A light bench instrument carries a tall touch screen, and a push high on it could tip the whole thing backward. This part is the ballast, and the spectrometer stands on it. Make 3,000 a year.

- x is from the centreline, y forward from a line 2 mm behind the rear feet.
- It must add 2.5 N of resistance to a backward push 325 mm above the bench, with at most 0.9 kg.
- It lies on a sheet-metal floor. M3 screws come up through the floor at (-5.5, 45), (67.5, 45), (-20, 129) and (50, 129) to hold it.
- The spectrometer's M3 screws pass up through it at x -5.5 and 67.5, y 22.5 and 117.5.
- Side walls are at x ±77, the front wall at y 157. A lamp and an upright sheet fill everything left of x -32 up to y 84.
- At x ±70, two 6.4 mm bosses slope in from the front, back to y 146.
- Drips may reach it.

Ballast resists tipping by its distance from the rear feet, so the steel belongs in front. The main body is 148 mm wide and runs from y 86, just ahead of the lamp and sheet, to y 148.

Only two legs, 13 mm wide, run back to carry the spectrometer's rear screws. Filling the 60 mm between them would add 0.32 kg for just 0.5 N, and break the weight limit.

At 10 mm thick the plate weighs 0.84 kg, with its centre 104 mm ahead of the feet: 8.2 × 104/325 = 2.6 N. Steel packs that weight into a low plate; aluminium would need to be nearly three times as thick.

The front corners are cut off by 12 mm and pass the sloping bosses by more than 3 mm.

The outline is laser-cut. The holes are drilled, because a 3 mm hole through 10 mm plate is too deep and narrow to cut cleanly by laser, and four of them are tapped. Zinc plating protects the mild steel from drips.

CAD program (CadQuery, mm):

```python
"""Base plate. Carries the spectrometer on two legs."""

import cadquery as cq

CLEAR_M3 = 3.4
BASE_T, BASE_Y, BASE_LEG, BASE_CORNER = 10, (17, 86, 148), 13, 12
FLOOR_SCREWS = [(-5.5, 45), (67.5, 45), (-20, 129), (50, 129)]
BENCH_SCREWS = [(x, y) for x in (-36.5, 36.5) for y in (-47.5, 47.5)]
BENCH = (31, 70)
BENCH_FEET = [(BENCH[0] + x, BENCH[1] + y) for x, y in BENCH_SCREWS]

(rear, middle, front), left, right = BASE_Y, BENCH_FEET[0][0] - BASE_LEG / 2, BENCH_FEET[-1][0] + BASE_LEG / 2
legs = [
    (left, middle),
    (left, rear),
    (left + BASE_LEG, rear),
    (left + BASE_LEG, middle),
    (right - BASE_LEG, middle),
    (right - BASE_LEG, rear),
    (right, rear),
]
outline = [
    (-right, middle),
    *legs,
    (right, front - BASE_CORNER),
    (right - BASE_CORNER, front),
    (BASE_CORNER - right, front),
    (-right, front - BASE_CORNER),
]

result = (
    cq.Workplane("XY")
    .polyline(outline)
    .close()
    .extrude(BASE_T)
    .edges("|Z")
    .fillet(4)
    .faces(">Z")
    .workplane(origin=(0, 0, BASE_T))
    .pushPoints(BENCH_FEET)
    .hole(CLEAR_M3)
    .pushPoints(FLOOR_SCREWS)
    .hole(3)
)
```
